- One of two parallel plates that form a survey drone's fixed leg.
- Datum: the leg's top centre, level with the axis of the tube it hangs from. The leg leans 9° outward.
- Top clamp block: two M3 threads, 5.5 mm down and 6 mm each side.
- Four cross spacers with M3 threads at 81, 158, 235 and 312 mm down, each 9.5 mm inboard of the leg's sloping centreline.
- Skid rod: 10 mm, crossing on the centreline 324 mm down.
- The ground is 12 mm below the rod's axis, and the leg sinks up to 4.75 mm as the rods spring.
- Touchdown: 115 N upward at the rod, per plate.
- Outdoors, damp grass and grit.
- 160 a year.

At touchdown the rod pushes up 51 mm outboard of the top, so the plate bends in its own plane by 115 × 51 = 5.9 N m. A strip 30 mm wide and 1.9 mm thick keeps about 255 mm³ of section modulus through the two top holes, which gives 23 MPa.

The toe ends 7 mm below the rod's axis. That leaves 5 mm to the ground, just more than the 4.75 mm of spring travel. The lower corners are rounded to 9 mm.

The rod's hole is 10.2 mm, so the rod slides through both plates. The top holes are a close 3.2 mm, since they set the leg's angle; the spacers' are 3.4 mm. Four 2.2 mm holes lie opposite the spacers.

The flat outline suits laser cutting from aluminium sheet. The edges are deburred before the plate is painted white.

The model, in build123d:

```python
"""Leg plate."""

import math
from build123d import *

SHEET = 1.9
M3_CLOSE = 3.2
M3_CLEAR = 3.4
LEG_W = 30
LEG_SPLAY = 9
LEG_DROP = 324
LEG_TOE = 7
LEG_RUNGS = [81 + 77 * k for k in range(4)]
RUNG_OFFSET = 9.5
SADDLE_SCREW_X = 6
SADDLE_SCREW_Z = 5.5
SKID_HOLE = 10.2
SIDES = (-1, 1)


def splay(drop):
    return drop * math.tan(math.radians(LEG_SPLAY))


RUNGS = [(splay(drop) - RUNG_OFFSET, -drop) for drop in LEG_RUNGS]
SADDLE_HOLES = [(s * SADDLE_SCREW_X, -SADDLE_SCREW_Z) for s in SIDES]

half, low = LEG_W / 2, LEG_DROP + LEG_TOE
with BuildPart() as plate:
    with BuildSketch() as outline:
        Polygon((half, 0), (-half, 0), (splay(low) - half, -low), (splay(low) + half, -low), align=None)
        fillet(outline.vertices().group_by(Axis.Y)[0], 9)
        fillet(outline.vertices().group_by(Axis.Y)[-1], 1)
        with Locations(*RUNGS):
            Circle(M3_CLEAR / 2, mode=Mode.SUBTRACT)
        with Locations(*SADDLE_HOLES):
            Circle(M3_CLOSE / 2, mode=Mode.SUBTRACT)
        with Locations(*[(x + 2 * RUNG_OFFSET, y) for x, y in RUNGS]):
            Circle(1.1, mode=Mode.SUBTRACT)
        with Locations((splay(LEG_DROP), -LEG_DROP)):
            Circle(SKID_HOLE / 2, mode=Mode.SUBTRACT)
    extrude(amount=SHEET)

result = plate.part
```
